Under each motor of a washing drone a thin tube hangs down with a spray nozzle at its end. Design the piece that holds this tube to the arm. Heights are measured downward from the arm's seat.

- Seat: flat, 66 × 20 mm, long side along the arm, with M4 threads 23 mm to each side of its middle.
- Tube: 15 mm outside, 12 mm bore, upright in the middle, its upper end at 4 mm.
- An 8 mm hose passes from the seat into the tube.
- The tube has a 3.1 mm hole at 18 mm, which an M3 × 5 screw enters to hold and clock it. Seen along the tube, this hole lies 135° to one side of the arm's outward direction on two arms, and 135° to the other side on the other two. One design must serve all four.
- A knock of 20 N at 270 mm, from any side.
- Cleaner, water, sunlight.

Make 4,000 a year.

One design for four arms needs two alternative lock-screw holes, and the form is a plate with a socket and ribs. That suits a moulding in glass-filled nylon, coloured with carbon black against sunlight. It withstands water and neutral or mildly alkaline cleaner. Acid cleaner and chlorine bleach attack it, so the drone must not spray them.

The plate is 60 × 30 × 4 mm. Its 12 mm centre hole passes the hose, and the ledge around it stops the tube at 4 mm. The socket is about 22 mm outside and 21 mm deep. Its bore tapers from 15.46 mm at the mouth to 15.06 mm at the bottom: draft for the mould, and a close fit where the tube ends.

The knock brings 20 N × 0.27 m = 5.4 N m to the seat. Crossed ribs, 2.8 mm thick and 19 mm high, carry it from socket to plate. Two beams, 8 mm high, stiffen the plate beside the screws.

Both M3 holes are drilled and tapped after moulding, at 135° to each side. The socket wall, about 3.5 mm, holds the thread.

The model, in FreeCAD:

```python
"""Nozzle bracket."""

import math
import FreeCAD as App
import Part
from FreeCAD import Vector

DRAFT = 1  # moulded and die-cast walls
PITCH = {3: 0.5, 4: 0.7, 5: 0.8, 6: 1, 10: 1}
PAD_Z = -33
PAD_SCREW = 23
BRACKET_L, BRACKET_W, BRACKET_T, BRACKET_SOCKET = 60, 30, 4, (22, 21)
ROD_D = 15
ROD_END_Z = -214
ROD_L = PAD_Z - BRACKET_T - ROD_END_Z
ROD_SCREW_ZS, ROD_SCREW_R, ROD_SCREW_TURN = (4.5, ROD_L - 14), 11.1, 135  # a screw's tip enters each end of the rod, and holds and clocks the nozzle


def tan(degrees):
    return math.tan(math.radians(degrees))


def polar(r, degrees):
    return r * math.cos(math.radians(degrees)), r * math.sin(math.radians(degrees))


def hole(at, along, d, depth, tap):
    """A drilled hole; tap is the length of its thread, of diameter d."""
    return {"at": Vector(*at), "along": Vector(*along), "d": d, "depth": depth, "tap": tap}


def drilled(holes):
    """The room that holes take: the thread at its major diameter, then the drill with its point."""
    tools = []
    for h in holes:
        at, along = h["at"], h["along"]
        r = (h["d"] - PITCH[h["d"]]) / 2
        tools += [
            Part.makeCylinder(h["d"] / 2, h["tap"] + 1, at - along, along),
            Part.makeCylinder(r, h["depth"], at, along),
            Part.makeCone(r, 0, r / tan(59), at + along * h["depth"], along),
        ]
    return tools


def rounded_rectangle(length, width, r, z):
    x, y = length / 2, width / 2
    k = r * (1 - math.sqrt(0.5))  # from a side to the middle of a corner's arc
    return Part.Wire([
        Part.LineSegment(Vector(-x + r, -y, z), Vector(x - r, -y, z)).toShape(),
        Part.Arc(Vector(x - r, -y, z), Vector(x - k, -y + k, z), Vector(x, -y + r, z)).toShape(),
        Part.LineSegment(Vector(x, -y + r, z), Vector(x, y - r, z)).toShape(),
        Part.Arc(Vector(x, y - r, z), Vector(x - k, y - k, z), Vector(x - r, y, z)).toShape(),
        Part.LineSegment(Vector(x - r, y, z), Vector(-x + r, y, z)).toShape(),
        Part.Arc(Vector(-x + r, y, z), Vector(-x + k, y - k, z), Vector(-x, y - r, z)).toShape(),
        Part.LineSegment(Vector(-x, y - r, z), Vector(-x, -y + r, z)).toShape(),
        Part.Arc(Vector(-x, -y + r, z), Vector(-x + k, -y + k, z), Vector(-x + r, -y, z)).toShape(),
    ])


def rib(length, width, height, y=0):
    """A drafted rib that stands on the plate, centred on x = 0 and on y."""
    a, b, inset = length / 2, width / 2, height * tan(DRAFT)
    wedge = Part.makeWedge(-a, 0, -b, -b + inset, -a + inset, a, height, b, b - inset, a - inset)  # narrows along y
    return wedge.rotated(Vector(0, 0, 0), Vector(1, 0, 0), 90).translated(Vector(0, y, BRACKET_T))


def inside_corners(part):
    """The sharp hollow edges of a part."""
    d, length = BRACKET_SOCKET

    def on_plate(p):  # inside the plate's rim
        return abs(p.z - BRACKET_T) < 0.01 and abs(p.x) < BRACKET_L / 2 - 1 and abs(p.y) < BRACKET_W / 2 - 0.5

    def on_socket(p):  # below the socket's mouth
        return math.hypot(p.x, p.y) < d / 2 + 0.4 and BRACKET_T - 0.01 < p.z < BRACKET_T + length - 1

    edges = []
    for edge in part.Edges:
        points = [v.Point for v in edge.Vertexes]
        if all(on_plate(p) for p in points) or all(on_socket(p) for p in points):
            edges.append(edge)
    return edges


BRACKET_HOLES = [hole((*polar(ROD_SCREW_R, turn), BRACKET_T + ROD_L - ROD_SCREW_ZS[1]), (*polar(-1, turn), 0), 3, 6, 4.6) for turn in (ROD_SCREW_TURN, -ROD_SCREW_TURN)]  # one for each hand of arm


def bracket_moulding():
    """Drawn with its socket up."""
    d, length = BRACKET_SOCKET
    top = Vector(0, 0, BRACKET_T)
    inset = BRACKET_T * tan(DRAFT)
    plate = Part.makeLoft([
        rounded_rectangle(BRACKET_L, BRACKET_W, 4, 0),
        rounded_rectangle(BRACKET_L - 2 * inset, BRACKET_W - 2 * inset, 4 - inset, BRACKET_T),
    ], True, True)
    socket = Part.makeCone(d / 2 + 0.3, d / 2 - 0.1, length, top)
    ribs = [rib(33, 2.8, length - 2), rib(2.8, BRACKET_W - 2, length - 2)]
    beams = [rib(BRACKET_L - 4, 2.8, 8, y) for y in (-6.5, 6.5)]  # beams beside the screws
    bracket = plate.multiFuse([socket] + ribs + beams).removeSplitter()
    bracket = bracket.makeFillet(0.8, inside_corners(bracket))
    bores = [
        Part.makeCone(ROD_D / 2 + 0.03, ROD_D / 2 + 0.23, length, top),
        Part.makeCone(6, 6.1, BRACKET_T),
    ]
    for x in (-PAD_SCREW, PAD_SCREW):
        bores.append(Part.makeCone(2.25, 2.35, BRACKET_T, Vector(x, 0, 0)))
    return bracket.cut(bores)


result = bracket_moulding().cut(drilled(BRACKET_HOLES)).removeSplitter()
Part.show(result)
```
